The pad drawer of a hand stamp slides under a flat brass ceiling with 0.2 mm of free lift, and a small spring is wanted to take up most of that lift without making the drawer stiff. It lies in a pocket 26 mm long and 7 mm wide, with corners rounded to 2.5 mm, in the drawer's top, whose floor is 2.4 mm below the ceiling when the drawer rests and 2.2 mm when it is lifted; an M2 tapped hole for a pan-head screw is on the pocket's centre line, 3.2 mm from the end that enters first. The drawer is pulled right out for inking, so the spring has to pass the ceiling's edge both ways; 500 are needed a year.

A strip of spring steel, 6 mm wide and 0.4 mm thick, is laser cut and bent. It has a 2.2 mm hole for the M2 screw at its leading end. From there it climbs gently over 15 mm to a rounded crest, so the ceiling's edge rides up the slope as the drawer goes in. Behind the crest it falls again over 4 mm, which keeps the cut end off the ceiling; as the drawer comes out, the edge runs back down the long slope.

The strip's four corners are rounded to 1.5 mm to fit the pocket. Square ones would touch the pocket's rounded corners at the leading end and run 0.18 mm into them at the tail; the rounded ones clear them by 0.5 mm at the leading end and 0.4 mm at the tail.

The crest stands 2.35 mm above the pocket floor. That cuts the free lift from 0.2 to 0.05 mm. With the drawer fully lifted the strip bends 0.15 mm, for less than a newton, so it steadies the drawer but hardly brakes it. More drag would need a higher crest.

The part in FreeCAD (millimetres):

```python
"""Drawer spring, drawn on its edge: x is up, y runs from the screw hole toward the tail, and the pocket floor is at x = -0.2."""

import FreeCAD as App
import Part
from FreeCAD import Vector

GAP = 0.2  # play of the screw in its hole
M2 = 2
LEAF = [(0, -2.2), (0, 3), (2, 18), (0.3, 22)]
LEAF_W = 6
LEAF_T = 0.4
LEAF_BEND = 1.6
LEAF_CORNER = 1.5  # clears the pocket's rounded corners


def side(points, offset):
    """The sharp-cornered line at an offset to the left of a middle line."""
    path = [Vector(x, y, 0) for x, y in points]
    runs = [(b - a).normalize() for a, b in zip(path, path[1:])]
    normals = [Vector(-d.y, d.x, 0) for d in runs]
    return [
        p + (m + n) * (offset / (1 + m.dot(n)))
        for p, m, n in zip(path, normals[:1] + normals, normals + normals[-1:])
    ]


def edges_at(shape, middles):
    """The edges that have their middle at one of the points."""
    return [
        e
        for e in shape.Edges
        if any((e.CenterOfMass - p).Length < 1e-4 for p in middles)
    ]


left = side(LEAF, LEAF_T / 2)
right = side(LEAF, -LEAF_T / 2)

# the leaf bends to the right first, then back to the left
inside = [right[1], left[2]]
outside = [left[1], right[2]]
corners = [
    Vector(x, y, z) for x, y in (LEAF[0], LEAF[-1]) for z in (-LEAF_W / 2, LEAF_W / 2)
]

outline = Part.makePolygon(left + right[::-1] + left[:1])
leaf = Part.Face(outline).extrude(Vector(0, 0, LEAF_W))
leaf.translate(Vector(0, 0, -LEAF_W / 2))
leaf = leaf.makeFillet(LEAF_BEND, edges_at(leaf, inside))
leaf = leaf.makeFillet(LEAF_BEND + LEAF_T, edges_at(leaf, outside))
leaf = leaf.makeFillet(LEAF_CORNER, edges_at(leaf, corners))
leaf = leaf.cut(
    Part.makeCylinder((M2 + GAP) / 2, 2 * LEAF_T, Vector(-LEAF_T, 0, 0), Vector(1, 0, 0))
)

result = leaf
Part.show(result)
```
